- Needed: 192 million a year, each holding a 200 µl sample that must stay visible and uncontaminated while heated and cooled.
- Datum: top face of a 1.4 mm polycarbonate deck, on the hole's axis. The well is formed in place there and must stay put.
- Hole: 6.3 mm across, widening downward at 1° a side. Round it on top: a bead 7.3 across, 0.3 high, inner edge chamfered 0.2. Underneath: a pocket 7.2 across, 0.4 deep, interrupted by three keys 1.5 wide, the first toward +X.
- Heating block: cone 17° included, 6.0 across at 9.1 below datum; the tip belongs 20.1 below datum.
- Caps and pipettes: bore 5.46 at the mouth, 20.2 deep. Film must also seal the top.
- Next wells: 9 mm away.
- Heat must cross the wall in the block within 1 s.
- Cap forces: 40 N down, with the cone held in a rack; 25 N up. Lid: 3.1 N at 105 °C.

Clear medical polypropylene is inert and can be injected very thin, straight through the deck. Heat crosses 0.25 mm of it in about 0.7 s, so that is the cone's wall; 0.35 mm would take 1.4 s. The neck is 0.35 mm; the cone's top 0.3 mm, thickening toward it, misses the 1 s. So does the tip, where the wall thickens to the 0.5 mm floor: heat takes about 2.8 s there. Both must change. The neck's bore must taper 0.15° a side, not 0.5°: that leaves 0.29 mm at the cone's top, which heat crosses in about 0.9 s. The bore must also go 0.25 mm deeper, for a 0.25 mm floor, and its floor must rise 0.15 mm over the gate's dimple, which would otherwise leave only 0.1 mm for the melt. A pipette tip set for 20.2 mm still clears that floor.

Polypropylene does not bond to polycarbonate, and it shrinks 1.6%. It leaves the hole by 0.05 mm a side but tightens on the bead and the keys. A collar fills the pocket and overlaps the hole by 0.37 mm a side. A 25 N cap pull shears its 6 mm² root at about 4 MPa.

The rim is 7.9 mm across and 0.6 mm high, with a slight point toward +X. The bead cores it to 0.3 mm, because a thick rim could not be packed through the thin cone. A flat land 0.47 mm wide takes the film, and a 0.5 mm lead-in guides caps.

The gate is at the tip, so melt rises evenly round the core. Its mark sits in a 0.15 mm dimple in the 0.5 mm floor.

The model, in FreeCAD:

```python
"""Well."""

import FreeCAD as App
import Part
from FreeCAD import Vector
from math import cos, radians, sin, tan

HEIGHT = 20.7
DRAFT = 1
WALL = 1.4  # the deck's thickness
SEAT_D = 6.3
BORE_D, BORE_DEPTH = 5.46, 20.2
LEAD = 0.5  # lead-in for caps and tips
RIM_D, RIM_H, RIM_R = 7.9, 0.6, 0.25
LOBE_ANGLE, LOBE_R = 20, 1.5  # the rim's slight point toward +X
CONE_ANGLE, TIP_R = 8.5, 1.2  # one taper right down to the tip
CONE_D, CONE_H = 6, 11  # its upper end
CONE_T = 0.25
NECK_DRAFT = 0.5
DIMPLE_D, DIMPLE_H, DIMPLE_DRAFT = 0.9, 0.15, 30  # sinks the gate mark in the tip
PP_SHRINKAGE = 0.016
BEAD_D, BEAD_H, BEAD_CHAMFER = 7.3, 0.3, 0.2  # centres the rim, and cores it out to an even 0.3
COLLAR_D, COLLAR_H = 7.2, 0.4  # sunk in the deck's underside, it holds the well down
KEYS, KEY_W = 3, 1.5  # stand in the collar and keep the well from turning or shifting
DECK_Z = HEIGHT - RIM_H
Z_AXIS = Vector(0, 0, 1)


def run(height, angle):
    """How far a face that leans by angle moves sideways over height."""
    return height * tan(radians(angle))


def make_bead(shrunk=1):
    """The ring under a rim, before the hole goes through it. In the well its inner side is smaller by shrunk."""
    hole_r, top_r, hole_z = shrunk * SEAT_D / 2, shrunk * (SEAT_D / 2 + BEAD_CHAMFER), BEAD_H - BEAD_CHAMFER
    bead = Part.makeCylinder(BEAD_D / 2, BEAD_H)
    return bead.cut(Part.makeCone(hole_r, top_r, BEAD_CHAMFER, Vector(0, 0, hole_z)))


def make_seat(shrunk=1):
    """The hole for a well, with the collar's pockets between the keys. In the well its diameters are smaller by shrunk."""
    hole_h = WALL + BEAD_H - BEAD_CHAMFER
    base = Vector(0, 0, -WALL)
    collar = Part.makeCylinder(shrunk * COLLAR_D / 2, COLLAR_H, base)
    key = Part.makeBox(COLLAR_D, KEY_W, COLLAR_H, Vector(0, -KEY_W / 2, -WALL))
    for i in range(KEYS):
        collar = collar.cut(key.rotated(Vector(), Z_AXIS, i * 360 / KEYS))
    hole = Part.makeCone(shrunk * (SEAT_D / 2 + run(hole_h, DRAFT)), shrunk * SEAT_D / 2, hole_h, base)
    return hole.fuse(collar).removeSplitter()


def revolve_tip(floor_r, floor_z, tip_r, points):
    """A flat floor, rounded by tip_r into the cone, then up through the points to the axis."""
    centre = Vector(floor_r - run(tip_r, (90 - CONE_ANGLE) / 2), 0, floor_z + tip_r)
    start, middle, end = [centre + Vector(cos(radians(a)), 0, -sin(radians(a))) * tip_r
                          for a in (90, (90 + CONE_ANGLE) / 2, CONE_ANGLE)]
    sides = Part.makePolygon([end] + points + [Vector(0, 0, floor_z), start])
    section = Part.Wire([Part.Arc(start, middle, end).toShape()] + sides.Edges)
    return Part.Face(section).revolve(Vector(), Z_AXIS, 360)


def make_bore():
    """The room for the sample, 200 microlitres in use and 350 to the brim: rounded floor, cone, neck and lead-in."""
    floor_z = RIM_H - BORE_DEPTH
    floor_r = CONE_D / 2 - run(CONE_H - DECK_Z - floor_z, CONE_ANGLE) - CONE_T / cos(radians(CONE_ANGLE))
    cone_h = (BORE_D / 2 - run(BORE_DEPTH - LEAD, NECK_DRAFT) - floor_r) / (run(1, CONE_ANGLE) - run(1, NECK_DRAFT))
    return revolve_tip(floor_r, floor_z, TIP_R - CONE_T, [
        Vector(floor_r + run(cone_h, CONE_ANGLE), 0, floor_z + cone_h),
        Vector(BORE_D / 2, 0, RIM_H - LEAD),
        Vector(BORE_D / 2 + LEAD, 0, RIM_H),
        Vector(0, 0, RIM_H),
    ])


def make_well_outside():
    """Rim, neck, cone and tip."""
    cone_z = CONE_H - DECK_Z
    c, s = cos(radians(LOBE_ANGLE)), sin(radians(LOBE_ANGLE))
    ring_r = RIM_D / 2
    lobe_x = (ring_r - LOBE_R) / c
    ring_start, ring_end = Vector(ring_r * c, ring_r * s, 0), Vector(ring_r * c, -ring_r * s, 0)
    lobe_start, lobe_end = Vector(lobe_x + LOBE_R * c, -LOBE_R * s, 0), Vector(lobe_x + LOBE_R * c, LOBE_R * s, 0)
    outline = Part.Wire([
        Part.Arc(ring_start, Vector(-ring_r, 0, 0), ring_end).toShape(),
        Part.LineSegment(ring_end, lobe_start).toShape(),
        Part.Arc(lobe_start, Vector(lobe_x + LOBE_R, 0, 0), lobe_end).toShape(),
        Part.LineSegment(lobe_end, ring_start).toShape(),
    ])
    rim = Part.Face(outline).extrude(Vector(0, 0, RIM_H))
    rim = rim.makeFillet(RIM_R, [e for e in rim.Edges if e.BoundBox.ZMin > RIM_H / 2])

    body = revolve_tip(CONE_D / 2 - run(CONE_H, CONE_ANGLE), -DECK_Z, TIP_R, [
        Vector(CONE_D / 2, 0, cone_z),
        Vector(CONE_D / 2 + run(-cone_z, NECK_DRAFT), 0, 0),
        Vector(0, 0, 0),
    ])
    dimple = Part.makeCone(DIMPLE_D / 2, DIMPLE_D / 2 - run(DIMPLE_H, DIMPLE_DRAFT), DIMPLE_H, Vector(0, 0, -DECK_Z))
    return rim.fuse(body).removeSplitter().cut(dimple)


outside, bore = make_well_outside(), make_bore()
bead, seat = make_bead(1 - PP_SHRINKAGE), make_seat(1 - PP_SHRINKAGE)
well = outside.cut(bead).fuse(seat).removeSplitter().cut(bore)

result = well.removeSplitter()
Part.show(result)
```
